Each drive wheel of a delivery robot trails on a swinging carrier, and this part ties the carrier's pivot to the steel chassis plate; 2,000 a year. The datum is the plate's top, directly under the pivot. A 12 mm pin lies across, 14 mm up. On it turns the carrier, 32 mm wide with a 1 mm bush flange on each side, with an eye of 24 mm whose back climbs rearward at 17 degrees; it swings 8 degrees down and 3 up. M5 screws come up through the plate 24 mm to each side and 13 mm ahead and behind, and 4 mm dowels stand 24 mm to each side. The wheel's overhang twists the pin with 24 N m, and driving pulls it fore and aft with 195 N. The wheel must run straight.

The pin must stay square to the robot, so both its seats belong in one solid piece. I mill a block of 6061-T6 aluminium, 38 × 62 × 42 mm, and ream the bore through both cheeks in one pass.

The slot is 34.2 mm wide, which leaves the flanges 0.2 mm of side play. It is 35 mm deep, so at 3 degrees up the carrier's back still passes about 1 mm under the bridge. That bridge, 7 mm thick, joins the cheeks over the top.

Each cheek is 13.9 mm thick. The twist of 24 N m over 48 mm between their middles is 500 N, or 3 MPa under the pin. The thickness also gives room for M5 threads 12 mm deep. The dowel holes end 2.5 mm short of the pin's bore, and the dowels, not the screws, set the wheel straight.

The model, in FreeCAD:

```python
"""Swing yoke. Upside down: the bridge's top lies on z = 0, the chassis plate's top at z = 42, and the pin along y. Both cheeks are reamed in line for the pin, and two dowels set the wheel straight."""

import FreeCAD as App
import Part
from FreeCAD import Vector

CHASSIS_Z, CHASSIS_T = 70, 5  # the chassis plate's underside, above the floor, and its thickness
CHASSIS_TOP = CHASSIS_Z + CHASSIS_T
BOND = 0.03  # play of a seat that takes retaining compound
SPIGOT_PLAY = 0.03
SWING_Z = 89
CARRIER_W = 32
SWING_PIN_D = 12
BUSH_FLANGE = (20, 1)
YOKE, YOKE_SLOT, YOKE_SCREW, YOKE_THREAD, DOWEL = (38, 62, 42), (CARRIER_W + 2 * BUSH_FLANGE[1] + 0.2, 35), (13, 24), 12, (4, 8)  # it bridges the carrier's eye

DOWN = Vector(0, 0, -1)


def grid(at, pitch):
    return [(at[0] + sx * pitch[0] / 2, at[1] + sy * pitch[1] / 2) for sx in (-1, 1) for sy in (-1, 1)]


PITCH = {3: 0.5, 4: 0.7, 5: 0.8, 6: 1, 8: 1, 10: 1.5}
CLAMP_R = 4


def tapped_holes(taps, depth):
    """Blind threads of (mouth, way in, diameter), each with its core hole three pitches deeper."""
    return [Part.makeCylinder(d / 2, length, at, way) for at, way, size in taps for d, length in ((size, depth), (size - PITCH[size], depth + 3 * PITCH[size]))]


YOKE_TAPS = grid((0, 0), (2 * YOKE_SCREW[0], 2 * YOKE_SCREW[1]))
YOKE_BORE_Z, DOWEL_DEPTH, DOWEL_DRILL = YOKE[2] - (SWING_Z - CHASSIS_TOP), DOWEL[1] / 2 + 0.5, DOWEL[0] - 0.2

yoke = Part.makeBox(*YOKE, Vector(-YOKE[0] / 2, -YOKE[1] / 2, 0))
yoke = yoke.makeFillet(CLAMP_R, [e for e in yoke.Edges if e.BoundBox.ZLength > YOKE[2] / 2])
yoke = yoke.cut(Part.makeBox(YOKE[0] + 2, YOKE_SLOT[0], YOKE_SLOT[1] + 1, Vector(-YOKE[0] / 2 - 1, -YOKE_SLOT[0] / 2, YOKE[2] - YOKE_SLOT[1])))
for y in (-YOKE_SCREW[1], YOKE_SCREW[1]):
    mouth = Vector(0, y, YOKE[2])
    yoke = yoke.cut(Part.makeCylinder((DOWEL[0] + BOND) / 2, DOWEL_DEPTH, mouth, DOWN))
    yoke = yoke.cut(Part.makeCylinder(DOWEL_DRILL / 2, DOWEL_DEPTH + 1, mouth, DOWN))
yoke = yoke.cut(Part.makeCylinder((SWING_PIN_D + SPIGOT_PLAY) / 2, YOKE[1] + 2, Vector(0, -YOKE[1] / 2 - 1, YOKE_BORE_Z), Vector(0, 1, 0)))
for hole in tapped_holes([(Vector(x, y, YOKE[2]), DOWN, 5) for x, y in YOKE_TAPS], YOKE_THREAD):
    yoke = yoke.cut(hole)

result = yoke
Part.show(result)
```
